A football-playing robot needs the front of its shin covered. Datum: the knee axis; x forward, z up, in mm, with the leg straight.

- The shin's spine is 20 wide. Its front face is at x = 40 down to z = −155 and slopes back to x = 14 at z = −260.
- M3 threads in that face at z = −74 and −150.
- On both flanks, from 24 off the middle outward, rod ends sweep circles of 55.5 radius round x = −20, at z = −98 on the outer side and z = −159 on the inner. They reach x = 35.5.
- The knee's cover ends at z = −42.
- With the toes fully raised, the foot's cover comes up to about x = 31, z = −245.
- Kicks, balls and falls; no steady load.
- One shape for both legs if possible. 400 a year.

The moving rod ends decide how far this guard may wrap round the shin. Its side edges lie at x = 38 beside the upper crank, 2.5 mm ahead of the sweep, and slightly less beside the lower one. Further down they follow the shin back to x = 13.

It is a half shell with a 2 mm wall, printed from PA12 powder, because a tapering, curved piece with inner bosses would otherwise need a mould. The front stands at x = 48 over the upper shin, 8 mm ahead of the spine, and falls back to 22 at the lower end. The width goes from 66 mm to 33 mm.

It runs from z = −53, 11 mm under the knee's cover, to z = −249, where its front stays behind the raised foot's cover. Both ends are open.

Two 10 mm bosses stand on the spine. Each takes an M3 × 8 screw with 3 mm under its head, sunk below the surface. The guard is symmetrical, so it fits either leg.

The part in FreeCAD (millimetres):

```python
"""Shin guard."""

import math
import FreeCAD as App
import Part
from FreeCAD import Vector

CLEARANCE = 3.4
HEAD = 5.5
# height, half width, back, front, fullness, widest line
SHIN_GUARD_ROWS = [(-249, 16.5, 3, 22, 3, 13), (-220, 23, 13, 33, 3, 23), (-185, 27, 25, 44, 3.5, 35), (-150, 30, 27, 48, 4, 38), (-100, 33, 27, 48, 4, 38), (-53, 33, 27, 48, 4, 38)]
COVER_WALL = 2
FORWARD = Vector(1, 0, 0)


def spline(points, start, end):
    """A cubic curve through points at parameters 0, 1, 2..., with these derivatives at its ends."""
    last = len(points) - 1
    ways = [start] + [(points[k + 1] - points[k - 1]) * 0.5 for k in range(1, last)] + [end]
    # the derivatives that make the curvature continuous
    for _ in range(50):
        for k in range(1, last):
            ways[k] = ((points[k + 1] - points[k - 1]) * 3 - ways[k - 1] - ways[k + 1]) * 0.25
    poles = [points[0], points[0] + start * (1 / 3)]
    for k in range(1, last):
        poles.append(points[k] * 2 + ways[k] * (2 / 3) - points[k + 1] + ways[k + 1] * (1 / 3))
    poles += [points[last] - end * (1 / 3), points[last]]
    curve = Part.BSplineCurve()
    curve.buildFromPolesMultsKnots(poles, [4] + [1] * (last - 1) + [4], [float(k) for k in range(last + 1)], False, 3)
    return curve


def cross_section(z, half, front, n, mid):
    """The outline across Z at z, from the widest line at mid to the front. n: 2 an ellipse, 3 full, 6 nearly square."""
    high, spans = front - mid, 12
    fine = []
    for k in range(401):
        t = k * math.pi / 400
        rise = abs(math.sin(t)) ** (2 / n) if 0 < k < 400 else 0
        across = math.copysign(abs(math.cos(t)) ** (2 / n), math.cos(t))
        fine.append(Vector(mid + high * rise, -half * across, z))
    run = [0]
    for a, b in zip(fine, fine[1:]):
        run.append(run[-1] + (b - a).Length)
    points, i = [fine[0]], 0
    for k in range(1, spans):
        s = run[-1] * k / spans
        while run[i + 1] <= s:
            i += 1
        points.append(fine[i] + (fine[i + 1] - fine[i]) * ((s - run[i]) / (run[i + 1] - run[i])))
    points.append(fine[-1])
    way = FORWARD * (run[-1] / spans)
    curve = spline(points, way, way * -1)
    return Part.Wire([curve.toShape(), Part.LineSegment(fine[-1], fine[0]).toShape()])


def even(rows):
    """Rows at even steps, on curves that pass through the given ones and never overshoot them: a loft through uneven sections bulges."""
    steps = [math.hypot(b[0] - a[0], max(abs(v - u) for u, v in zip(a[1:4], b[1:4]))) for a, b in zip(rows, rows[1:])]
    rates = [[(v - u) / h for u, v in zip(a, b)] for a, b, h in zip(rows, rows[1:], steps)]
    slopes = [rates[0], *([2 * p * q / (p + q) if p * q > 0 else 0 for p, q in zip(a, b)] for a, b in zip(rates, rates[1:])), rates[-1]]
    out, count = [], min(max(round(sum(steps) / 15), 20), 40)
    for i in range(count):
        s, k = i * sum(steps) / (count - 1), 0
        while k < len(steps) - 1 and s > steps[k]:
            s, k = s - steps[k], k + 1
        t, h = s / steps[k], steps[k]
        out.append([(1 + 2 * t) * (1 - t) ** 2 * a + t * (1 - t) ** 2 * h * p + t * t * (3 - 2 * t) * b + t * t * (t - 1) * h * q for a, b, p, q in zip(rows[k], rows[k + 1], slopes[k], slopes[k + 1])])
    return out


def inset(rows, wall, past=1.0):
    """Rows of the room inside a wall, which runs past both open ends."""
    out = []
    for k, (z, half, back, front, n, mid) in enumerate(rows):
        a, b = rows[max(k - 1, 0)], rows[min(k + 1, len(rows) - 1)]
        thick = [wall * math.hypot(1, (b[i] - a[i]) / (b[0] - a[0])) for i in (1, 2, 3)]
        out.append((z, half - thick[0], back + thick[1], front - thick[2], n, mid))
    out[0] = (out[0][0] - past, *out[0][1:])
    out[-1] = (out[-1][0] + past, *out[-1][1:])
    return out


def skin(rows, wall=0.0):
    """The front half of a limb's outer body, or with wall its room, which reaches 1 past the widest line."""
    if wall:
        rows = inset(rows, wall)
    below = 1 if wall else 0
    sections = [cross_section(z, half, front, n, mid - below) for z, half, back, front, n, mid in even(rows)]
    return Part.makeLoft(sections, True, False, False, 8)


# Each place is the seat of a head; grip is the way from there to the tapped piece.
SHIN_GUARD_SCREWS = [Vector(43, 0, -74), Vector(43, 0, -150)]
GRIP = 3


def bosses(places, d, outer, height=30):
    """Screw bosses that rise from the frame to a cover's wall."""
    return [Part.makeCylinder(d / 2, height, p - FORWARD * GRIP, FORWARD).common(outer) for p in places]


def clearance(places, sunk):
    """Clearance holes, with counterbores sunk deep."""
    room = HEAD + 0.5
    holes = []
    for p in places:
        hole = Part.makeCylinder(CLEARANCE / 2, GRIP + sunk, p - FORWARD * GRIP, FORWARD)
        holes.append(hole.fuse(Part.makeCylinder(room / 2, sunk, p, FORWARD)))
    return holes


guard = skin(SHIN_GUARD_ROWS).cut(skin(SHIN_GUARD_ROWS, COVER_WALL))
for boss in bosses(SHIN_GUARD_SCREWS, 10, skin(SHIN_GUARD_ROWS, 1)):
    guard = guard.fuse(boss)
for hole in clearance(SHIN_GUARD_SCREWS, 10):
    guard = guard.cut(hole)

result = guard.removeSplitter()
Part.show(result)
```
